This is the front left corner upright of a gear hobbing machine's enclosure: a steel frame, clad in 2 mm sheet, that stands on the machine bed. Heights are from the floor, depths from the frame's front plane.

Frame members meet it from behind at 600 to 660 and 2,468 to 2,508 mm, and from the right at 880 to 940, 2,320 to 2,380 and 2,468 to 2,508 mm. The upright must also back the sheets down to 410 mm, where it passes in front of the bed. The bed begins at a depth of 68 mm. At the top the front sheet bends back over the upright: the underside of its flange is at 2,508 mm and the inside bend radius is 2 mm, so the upright must end at 2,506 mm.

Two sets of sheets are screwed to its left face with M5:
- flanges of the front sheets, to a depth of 28 mm: screws at 15 mm, heights 450, 820, 887, 930, 1,000, 1,400, 1,800 and 2,200;
- the side wall, from 29 mm on: screws at 44 mm, heights 470, 880, 1,720 and 2,200.

The roof sheet weighs 58 kg and the sliding door 25 kg; other posts share both. Yearly need: 60.

The screws decide this post, not the weight. Even if it carried roof and door alone, 83 x 9.81 / 836 mm² is only 1 MPa.

I saw it from 60 x 40 x 5 mm hollow section in S235, which welds readily to the other frame members. The 5 mm wall gives an M5 screw six turns of thread, so the sheets can be screwed straight into the tube, without nuts inside a closed section.

The 60 mm side faces left because two screw lines lie on it, 15 and 44 mm behind the front plane. A 40 mm side would end before the second line. At 60 mm deep the post still passes the bed with 8 mm to spare.

It is 2,096 mm long and starts at 410 mm, well below the rail that stands on the bed, so that the lowest sheets have something to hold to. All twelve M5 holes are in the one face.

The part in OpenSCAD (millimetres):

```openscad
/* Front left post. The origin lies on the floor, on the axis of the machine's table;
   the frame's front plane is y = -688, and depth runs along +y. */

$fn = 96;

X0 = -1530; Y0 = -690; ROOF = 2510;  // outside of the enclosure
SHEET = 2;  // the enclosure's cladding; its inside bend radius is one thickness
eps = 0.01;

function row(first, last, count) = [for (k = [0 : count - 1]) first + (last - first) * k / (count - 1)];

// M5 button heads into tapped tube
SCREW = 5;
SCREW_LENGTH = 10;
PITCH = 0.8;
TAPPED = SCREW_LENGTH - SHEET + 3 * PITCH;  // the depth of its holes in the tapped piece

TUBE = 60;
TUBE_NARROW = 40;
TUBE_WALL = 5;
POST_Z = [410, ROOF - 2 * SHEET];
LEFT_POSTS = [X0 + SHEET, X0 + SHEET + TUBE_NARROW];
FRONT_POSTS = [Y0 + SHEET, Y0 + SHEET + TUBE];

FLANGE_SCREW = 17;
EDGE_SCREW = 46;
SILL_Z = [867, 950];

FRONT_WALL_SCREWS = row(1000, 2200, 4);
SILL_SCREWS = [SILL_Z[0] + 20, SILL_Z[1] - 20];
LOWER_PANEL_SCREWS = [450, 820];
LEFT_WALL_SCREWS = [470, 880, 1720, 2200];

module rounded(size, r) {
    offset(r) offset(delta = -r) square(size, center = true);
}

// A length of rectangular hollow section, upright.
module tube(xs, ys, zs, wall) {
    size = [xs[1] - xs[0], ys[1] - ys[0]];
    translate([(xs[0] + xs[1]) / 2, (ys[0] + ys[1]) / 2, zs[0]])
        linear_extrude(zs[1] - zs[0])
            difference() {
                rounded(size, 2 * wall);
                rounded(size - [2 * wall, 2 * wall], wall);
            }
}

// Tapped holes in the left face, at one y and several heights.
module tap(y, zs) {
    for (z = zs)
        translate([LEFT_POSTS[0] - eps, y, z])
            rotate([0, 90, 0])
                cylinder(d = SCREW, h = TAPPED + eps);
}

difference() {
    tube(LEFT_POSTS, FRONT_POSTS, POST_Z, TUBE_WALL);
    tap(Y0 + FLANGE_SCREW, FRONT_WALL_SCREWS);
    tap(Y0 + FLANGE_SCREW, SILL_SCREWS);
    tap(Y0 + FLANGE_SCREW, LOWER_PANEL_SCREWS);
    tap(Y0 + EDGE_SCREW, LEFT_WALL_SCREWS);
}
```
